Small front wheels carry the nose of a robotic mower and swivel freely as it turns. Please design the tread for one of them; at two per mower that is 60,000 a year.

It sits on a plastic drum 38 mm long, which tapers from 76.0 mm diameter at one end to 75.2 at the other. A lip of 41.1 mm radius stands at each end; the one at the small end belongs to a cover that is screwed on afterwards. The axle must run 45 mm above the ground.

The worst load is 90 N, from a jolt while driving downhill. The wheel often pivots almost on the spot, and it should neither scrub the turf nor slide sideways on wet grass. Expect sunlight, frost and grass juice. The line fits it by hand, without adhesive.

A soft ring that can be pushed on by hand suits TPE, which moulds like any plastic and needs no curing.

The bore follows the drum's taper but is about 0.4 mm smaller on the radius. That stretches the ring by 1%, enough to grip and still easy to push on from the small end. The lips then hold it sideways, so it needs no glue.

The tread is crowned: 45 mm radius in the middle and 42.5 at the edges. On firm ground the wheel stands on a narrow band, which turns with little scrubbing; in soft turf the full width carries. The edges stay 1.4 mm proud of the lips, so the hard plastic doesn't touch first.

Sixteen grooves run across the crown for grip in the rolling direction. They are about 1.5 mm deep in the middle and end 6 mm to each side of it, which leaves the shoulders whole. The mould parts round the crown.

With grooves alone, nothing on the tread would bite sideways. They lie along the axle, so on wet grass the turf slides out of them just as the mould does. The crown therefore has a step on each side, 6 mm from the middle, from 44.8 down to 43.4 mm radius, with an even fall from there to 42.5 at the edge. Once the wheel has sunk in to the foot of the steps, each puts a wall into the turf that is 1.4 mm deep at its lowest point and 2 x √(44.8² - 43.4²) = 22 mm long. The steps face outward, so the mould still draws.

The model, in CadQuery:

```python
"""Caster tyre. A crowned ring with a step on each side and grooves across its middle, stretched over the drum."""

import math
import cadquery as cq

CASTER_R = 45
CASTER_TREAD = 19
CASTER_DRUM = 38
CASTER_GROOVES = 16
CASTER_STEP = (6, 44.8, 43.4)  # distance from the middle, radius at its top and at its foot; it bites sideways


def slope(angle):
    return math.tan(math.radians(angle))


edge, (step, top, foot) = CASTER_R - 2.5, CASTER_STEP


def outline(grow=0):
    """Corners of a groove's section, anticlockwise, with every side moved outward by grow."""
    inner, outer = edge + 1, CASTER_R + 2
    flank = math.atan2(1.6 - 0.4, outer - inner)
    narrow = 0.4 + grow / math.cos(flank) - grow * math.tan(flank)
    wide = 1.6 + grow / math.cos(flank) + grow * math.tan(flank)
    return [(inner - grow, -narrow), (outer + grow, -wide), (outer + grow, wide), (inner - grow, narrow)]


crown = (
    cq.Workplane("XZ")
    .moveTo(top, -step)
    .threePointArc((CASTER_R, 0), (top, step))
    .lineTo(foot, step)
    .lineTo(edge, CASTER_TREAD)
    .lineTo(CASTER_DRUM - 0.8, CASTER_TREAD)
    .lineTo(CASTER_DRUM - 0.38, -CASTER_TREAD)
    .lineTo(edge, -CASTER_TREAD)
    .lineTo(foot, -step)
    .close()
)
tyre = crown.revolve(360, (0, 0, 0), (0, 1, 0))

groove = (
    cq.Workplane("XY")
    .polyline(outline())
    .close()
    .workplane(offset=CASTER_TREAD)
    .polyline(outline(CASTER_TREAD * slope(0.8)))
    .close()
    .loft(ruled=True)
)
groove = groove.mirror("XY", union=True)
grooves = (
    cq.Workplane("XY")
    .polarArray(0, 180 / CASTER_GROOVES, 360, CASTER_GROOVES)
    .eachpoint(lambda loc: groove.val().moved(loc))
)

result = tyre.cut(grooves)
```
